Needed: the piece that carries the webcam and swings it up and down on a desktop robot. Datum: the tilt axis.

- Drive side: a servo horn 22 mm across, four M2 threads on a 16 mm circle, centre screw head 5.7 mm across.
- Opposite side: a fixed plate whose outer face is 45.1 mm from the horn's face. Screw heads stand 1.7 mm proud of it and, on the axis, a standoff 4.2 mm across stands 2.5 mm proud. A 7.7 mm pivot is screwed on to the standoff from outside, once the piece is in place.
- Between them the fixed servo module reaches 19.7 mm from the axis, on top and at the sides. The piece swings ±70° round it.
- Camera: up to 100 g on a flexible foot 38 mm wide, 3.5 mm thick and flat for 29 mm. It may not be drilled or glued and must be exchangeable.
- Torque 0.07 N m in use, 0.85 N m if blocked.
- Keep the camera close to the axis. 20 a year.

The piece must straddle the servo module, so it is a U folded from 1.5 mm 5052-H32, 24 mm deep. The inside width is 48.1 mm: 45.1 mm plus a 3 mm gap, which passes the screw heads with 1.3 mm to spare. The standoff, over which the cheek slides when the piece is put on, has 0.5 mm.

The web's top is 24 mm above the axis and its underside 22.5 mm, 2.8 mm clear of the module. Going higher would only add torque. The web is 51.1 mm wide and has no holes. Its front and rear edges are open, so cable ties can loop round web and foot. Two ties 1.2 mm thick that cross under the web take 2.4 mm of the 2.8 mm there and leave 0.4 mm.

Both cheeks are alike and end in a 12 mm radius round the axis. Each has an 8 mm hole, which clears the horn's screw or runs on the pivot. Eight 2.4 mm holes on the 16 mm circle let the horn sit at any 45° step. A stall puts 850 / (4 × 8) = 27 N on each screw, 9 MPa on the sheet. Four more holes stand above; those beside the bends are drilled after folding.

The part in FreeCAD (millimetres):

```python
"""Tilt bracket."""

import math
import FreeCAD as App
import Part
from FreeCAD import Vector

ALU_T = 1.5
BEND_R = 1.5
M2_CLEAR = 2.4
SERVO_UP = 10
COLLAR_H = 1.6
HORN_T = 4.5
HORN_GAP = 0.5
HORN_CIRCLE = 16
HORN_TOP = SERVO_UP + COLLAR_H + HORN_GAP + HORN_T
PILLAR_L = 27
BACK_FACE = -PILLAR_L - ALU_T
BRACKET_D = 24
BRACKET_H = 24
PIVOT_D = 8
CHEEK_HOLES = (16, 11, 19)  # pitch across, heights above the axis
IDLER_GAP = 3
BRACKET_IN = HORN_TOP - BACK_FACE + IDLER_GAP
BRACKET_W = BRACKET_IN + 2 * ALU_T


def on_circle(diameter, count):
    return [(diameter / 2 * math.cos(k * math.tau / count), diameter / 2 * math.sin(k * math.tau / count)) for k in range(count)]


def channel(width, height):
    """A bent U, open towards +y, with the outside of its web on y = 0."""
    x = width / 2
    r = BEND_R + ALU_T
    c = x - r  # the inner and outer bends share their centres
    s = math.sqrt(0.5)

    def line(x1, y1, x2, y2):
        return Part.LineSegment(Vector(x1, y1, 0), Vector(x2, y2, 0)).toShape()

    def bend(side, radius):
        return Part.Arc(
            Vector(side * (c + radius), r, 0),
            Vector(side * (c + radius * s), r - radius * s, 0),
            Vector(side * c, r - radius, 0),
        ).toShape()

    edges = [
        line(-x, height, -x, r),
        bend(-1, r),
        line(-c, 0, c, 0),
        bend(1, r),
        line(x, r, x, height),
        line(x, height, x - ALU_T, height),
        line(x - ALU_T, height, x - ALU_T, r),
        bend(1, BEND_R),
        line(c, ALU_T, -c, ALU_T),
        bend(-1, BEND_R),
        line(-x + ALU_T, r, -x + ALU_T, height),
        line(-x + ALU_T, height, -x, height),
    ]
    return Part.Face(Part.Wire(edges))


across, low, high = CHEEK_HOLES

# the legs run past the rounded ends of the cheeks, which trim them
bracket = channel(BRACKET_W, BRACKET_H + BRACKET_D).extrude(Vector(0, 0, BRACKET_D))
bracket.Placement = App.Placement(Vector(0, -BRACKET_D / 2, BRACKET_H), App.Rotation(Vector(1, 0, 0), -90))

# both cheeks take the horn or the idler
half = BRACKET_D / 2
sides = Part.makePolygon([
    Vector(-BRACKET_W, half, 0),
    Vector(-BRACKET_W, half, BRACKET_H),
    Vector(-BRACKET_W, -half, BRACKET_H),
    Vector(-BRACKET_W, -half, 0),
])
end = Part.Arc(Vector(-BRACKET_W, -half, 0), Vector(-BRACKET_W, 0, -half), Vector(-BRACKET_W, half, 0)).toShape()
cheek = Part.Face(Part.Wire(sides.Edges + [end])).extrude(Vector(2 * BRACKET_W, 0, 0))
bracket = bracket.common(cheek)

holes = [Part.makeCylinder(PIVOT_D / 2, 2 * BRACKET_W, Vector(-BRACKET_W, 0, 0), Vector(1, 0, 0))]
for y, z in on_circle(HORN_CIRCLE, 8) + [(side * across / 2, z) for side in (-1, 1) for z in (low, high)]:
    holes.append(Part.makeCylinder(M2_CLEAR / 2, 2 * BRACKET_W, Vector(-BRACKET_W, y, z), Vector(1, 0, 0)))
bracket = bracket.cut(Part.makeCompound(holes))

result = bracket.removeSplitter()
Part.show(result)
```
